This shell closes the front of a camera drone's body. Datum: x sideways from the middle, y aft, z up from the ground, in mm.

- Lower shell, with the hinge frame set into it: outline (±27.3, −108.5), (±39.3, −96.5), (±39.3, −17), (±25.3, −11.5), (±25.3, −2.5); 1.1 walls. At x 27 its rim lies at z 57.1, 60.5, 58.5 for y −98, −58, 4, and falls 20° outboard.
- Towers for 1.7 mm screws from below end at z 51.8: (±19.3, −99), (±21.3, −48), (±21.3, −7.5).
- Camera, 26.4 wide, tilts about y −81, z 43.5 and reaches 26.6; it must look straight up.
- Button Ø11.4 at (0, −22), face z 67.9; its Ø13.6 flange pushes up with 2 N at z 65.6.
- Barometer's foam ring, Ø10.4/4.4, from z 55.2 to 58.2 at (12, −16.6): squeeze it 30% and keep out light.
- Tail cover starts at y −2.0, with a notch 18.3 wide in the middle of its front edge, back to y 5.65; its ledge, z 65.9, catches this shell from y 4.1 to 5.5.
- Propeller tips pass at z 72.
- 60,000 yearly, outdoors.

Everything inside this shell can face down, so one core forms it all and no slide is needed. At 60,000 a year that means injection moulding, in PC-ABS for toughness, with 1.1 mm walls and 1.5° on the sides.

Six 3.8 mm bosses reach down to z 51.8 and are cored 8.5 mm deep for the screws. Short ribs behind each flank dip inside the lower shell and keep the seam in line.

The nose is cut back to y −67.2. The upturned camera ends at y −69.7, so it clears the roof. Round the button a collar stops the flange at z 65.6, and a 17 mm dish lets a fingertip reach the face, which lies below the roof.

A thin cup comes down to z 57.3 and squeezes the barometer's foam from 3 to 2.1 mm. The button's collar beside it is 17.4 mm across outside, which leaves the core 0.6 mm of steel between them. At 18.6 mm it would leave less than 0.1 mm, and no core can hold so thin a blade. At the rear a tongue 18 mm wide reaches over the tail cover's ledge with about 0.2 mm between them, so the joint can sink no further under a hand.

The part in build123d (millimetres):

```python
"""Top shell."""

import math
from functools import cache
from build123d import *

WALL, RIB, DRAFT = 1.1, 1.0, 1.0
CORE_DRAFT = 0.6
SEAM_GAP = 0.1
SCREW_D = 1.7
PILOT_D = 1.35
BOSS_D = 3.8
ROOF = [(-114, 27.3, 56.4, 1.9), (-100, 27, 61.3, 1.8), (-86, 26.6, 64.4, 1.6), (-70, 26, 66.6, 1.3), (-50, 25, 67.7, 1),
        (-26, 23.8, 67.8, 0.8), (2, 22.4, 66.7, 0.7), (35, 20.4, 65, 0.6), (72, 18, 62.8, 0.5), (112, 15.3, 60.2, 0.5)]
SEAM = [(-114, 27, 53.2, 0.5), (-98, 27, 57.1, 0.5), (-80, 27, 59.5, 0.5), (-58, 27, 60.5, 0.5), (-30, 27, 60, 0.5), (4, 27, 58.5, 0.5)]
ROOF_BEVEL, SEAM_BEVEL, ROOF_T = 26.5, 20, 1.1
NOSE_Y, NOSE_X, WING_X, SHOULDER_Y = -108.5, 27.3, 39.3, -96.5
WING_END_Y, WAIST_Y, SPLIT_Y, BODY_X = -17, -11.5, -2.5, 25.3
BELT_Z = 55
TONGUE_X, TONGUE_Y = 9, 5.5
NOTCH_Y = -68
NOTCH_TOP_X = 15.6
BUTTON_Y, BUTTON_D, BUTTON_Z = -22, 11.4, 67.9
DISH_D = 17
COLLAR_Z = 65.6
TOWER_Z = 50.3
DECK_T = 1.5
NOSE_TOWER = (19.3, -99)
FRAME_TOWERS = [(21.3, -48), (21.3, -7.5)]
DECK_Z = TOWER_Z + DECK_T
FLIGHT_BOARD = (17.4, -39, 6, 54.2)
FLIGHT_T = 1.0
BAROMETER_AT = (12, -16.6)
BAROMETER_CUP = (7.4, 2.1)


def tan(angle):
    return math.tan(math.radians(angle))


def both(*solids):
    """The solids and their images on the starboard side."""
    return [s for solid in solids for s in (solid, solid.mirror(Plane.YZ))]


def whole(half):
    """An outline from its port half, listed from nose to tail."""
    return [*half, *[(-c[0], *c[1:]) for c in reversed(half)]]


def prism(corners, z0, z1, lean=DRAFT, grow=0, at=None):
    """A drafted extrusion of an anticlockwise outline of corners (x, y, radius), moved out by grow. Its sides lean in toward z1,
    counted from the height at; lean may list one angle a side."""
    count, at, way = len(corners), z0 if at is None else at, math.copysign(1, z1 - z0)
    leans = lean if isinstance(lean, list) else [lean] * count
    points = [Vector(c[0], c[1]) for c in corners]
    normals = [(b - a).normalized().cross(Vector(0, 0, 1)) for a, b in zip(points, points[1:] + points[:1])]

    def corner(k, z):
        m, n = normals[k - 1], normals[k]
        p, q = (grow - tan(leans[i]) * (z - at) * way for i in (k - 1, k))
        return points[k] + Vector(p * n.Y - q * m.Y, q * m.X - p * n.X) / m.cross(n).Z + Vector(0, 0, z)

    low, high = ([corner(k, z) for k in range(count)] for z in (z0, z1))
    loops = [low, high, *[[low[k - 1], low[k], high[k], high[k - 1]] for k in range(count)]]
    solid = Solid(Shell([Face(Wire.make_polygon(loop)) for loop in loops])).fix()
    radii = {k: round(c[2] + grow * math.copysign(1, normals[k - 1].cross(normals[k]).Z), 3)
             for k, c in enumerate(corners) if len(c) > 2 and c[2]}
    for radius in sorted({r for r in radii.values() if r > 0.1}):
        solid = solid.fillet(radius, [solid.edges().sort_by(lambda e: (e.center() - (low[k] + high[k]) / 2).length)[0]
                                      for k in radii if radii[k] == radius])
    return solid


def bar(x0, x1, y0, y1, z0, z1, lean=CORE_DRAFT, r=0, grow=0, at=None):
    """A drafted rib, pad or pocket on a rectangle."""
    x0, x1, y0, y1 = min(x0, x1), max(x0, x1), min(y0, y1), max(y0, y1)
    return prism([(x0, y0, r), (x1, y0, r), (x1, y1, r), (x0, y1, r)], z0, z1, lean, grow, at)


def post(x, y, d, z0, z1, lean=CORE_DRAFT):
    """A drafted boss or core pin, d across at z0, that narrows toward z1."""
    plane, length = Plane((x, y, z0), x_dir=(0.6, 0.8, 0), z_dir=(0, 0, z1 - z0)), abs(z1 - z0)
    return Solid.make_cone(d / 2, d / 2 - tan(lean) * length, length, plane) if lean else Solid.make_cylinder(d / 2, length, plane)


def pilot(x, y, z0, z1):
    """The cored hole of a boss, with its lead-in at z0."""
    return post(x, y, PILOT_D, z0, z1) + post(x, y, SCREW_D + 0.1, z0, z0 + math.copysign(0.3, z1 - z0), 45)


def even(rows, count):
    """Rows at even steps of their first value, on smooth curves through the given rows: a loft through uneven sections bulges."""
    steps = [b[0] - a[0] for a, b in zip(rows, rows[1:])]
    rates = [[(v - u) / h for u, v in zip(a, b)] for a, b, h in zip(rows, rows[1:], steps)]
    slopes = [rates[0], *([2 * p * q / (p + q) if p * q > 0 else 0 for p, q in zip(a, b)] for a, b in zip(rates, rates[1:])), rates[-1]]
    out = []
    for i in range(count):
        s, k = i * sum(steps) / (count - 1), 0
        while k < len(steps) - 1 and s > steps[k]:
            s, k = s - steps[k], k + 1
        t, h = s / steps[k], steps[k]
        out.append([(1 + 2 * t) * (1 - t) ** 2 * a + t * (1 - t) ** 2 * h * p + t * t * (3 - 2 * t) * b + t * t * (t - 1) * h * q
                    for a, b, p, q in zip(rows[k], rows[k + 1], slopes[k], slopes[k + 1])])
    return out


@cache
def under(rows, bevel, lift=0.0):
    """All that lies under a crowned surface with a bevel down each side."""
    sections = []
    for y, x, z, crown in even(rows, 2 * len(rows)):
        z, edge = z + lift, z + lift - (50 - x) * tan(bevel)
        sides = Wire.make_polygon([(x, y, z), (50, y, edge), (50, y, 5), (-50, y, 5), (-50, y, edge), (-x, y, z)], close=False)
        sections.append(Wire([Edge.make_three_point_arc((-x, y, z), (0, y, z + crown), (x, y, z)), *sides.edges()]))
    return Solid.make_loft(sections)


def roof(sunk=0.0):
    return under(tuple(ROOF), ROOF_BEVEL, -sunk)


def seam(lift=0.0):
    return under(tuple(SEAM), SEAM_BEVEL, lift)


def top_plan(inset=0.0, end=SPLIT_Y):
    half = [(NOSE_X, NOSE_Y, 1.5), (WING_X, SHOULDER_Y, 3), (WING_X, WING_END_Y, 6), (BODY_X, WAIST_Y, 1), (BODY_X, end)]
    return prism(whole(half), 45, 75, 1.5, -inset, BELT_Z)


def top_notch(grow=0.0):
    return prism(whole([(NOTCH_TOP_X + 0.5, NOSE_Y - 10), (NOTCH_TOP_X - 0.8, NOTCH_Y + 0.8, 4)]), 75, 45, 3, grow, 64)


def tongue(grow=0.0):
    return bar(-TONGUE_X, TONGUE_X, SPLIT_Y - 3, TONGUE_Y, 60, 75, 0, 1, grow)


with BuildPart() as shell:
    add(top_plan() + tongue())
    add(top_notch(), mode=Mode.SUBTRACT)
    add(roof(), mode=Mode.INTERSECT)
    add(seam(SEAM_GAP), mode=Mode.SUBTRACT)
    add((top_plan(WALL, TONGUE_Y + 5) - top_notch(WALL)) & roof(ROOF_T), mode=Mode.SUBTRACT)
    # The button's collar; any wider, it would leave the core too thin a blade of steel beside the barometer's cup
    inside = [post(0, BUTTON_Y, DISH_D + 0.4, COLLAR_Z, 72, -DRAFT)]
    for x, y in [NOSE_TOWER, *FRAME_TOWERS]:  # screw bosses
        inside += both(post(x, y, BOSS_D, DECK_Z, 72, -CORE_DRAFT))
    for y in (-78, -58):  # ribs that locate it in the lower shell
        inside += both(bar(WING_X - 5, WING_X - WALL - 0.35, y - RIB / 2, y + RIB / 2, BELT_Z - 0.5, 66, -CORE_DRAFT),
                       bar(WING_X - 2, WING_X - WALL / 2, y - RIB / 2, y + RIB / 2, BELT_Z + 2, 66, -CORE_DRAFT))
    # The cup that shuts the barometer's foam ring against light and draught
    d, z = BAROMETER_CUP[0], FLIGHT_BOARD[3] + FLIGHT_T + BAROMETER_CUP[1]
    inside.append(post(*BAROMETER_AT, d, z, 72, -CORE_DRAFT) - post(*BAROMETER_AT, d - 1.8, z, 72))
    inside.append(bar(-BODY_X, BODY_X, -40 - RIB / 2, -40 + RIB / 2, 64, 72, -CORE_DRAFT))
    add([solid & roof(ROOF_T / 2) for solid in inside])
    add([hole for x, y in [NOSE_TOWER, *FRAME_TOWERS] for hole in both(pilot(x, y, DECK_Z, DECK_Z + 8.5))], mode=Mode.SUBTRACT)
    add(post(0, BUTTON_Y, BUTTON_D + 0.4, COLLAR_Z - 1, 72, 0), mode=Mode.SUBTRACT)
    add(post(0, BUTTON_Y, BUTTON_D, BUTTON_Z - 0.9, BUTTON_Z + 2, -62), mode=Mode.SUBTRACT)

result = shell.part
```
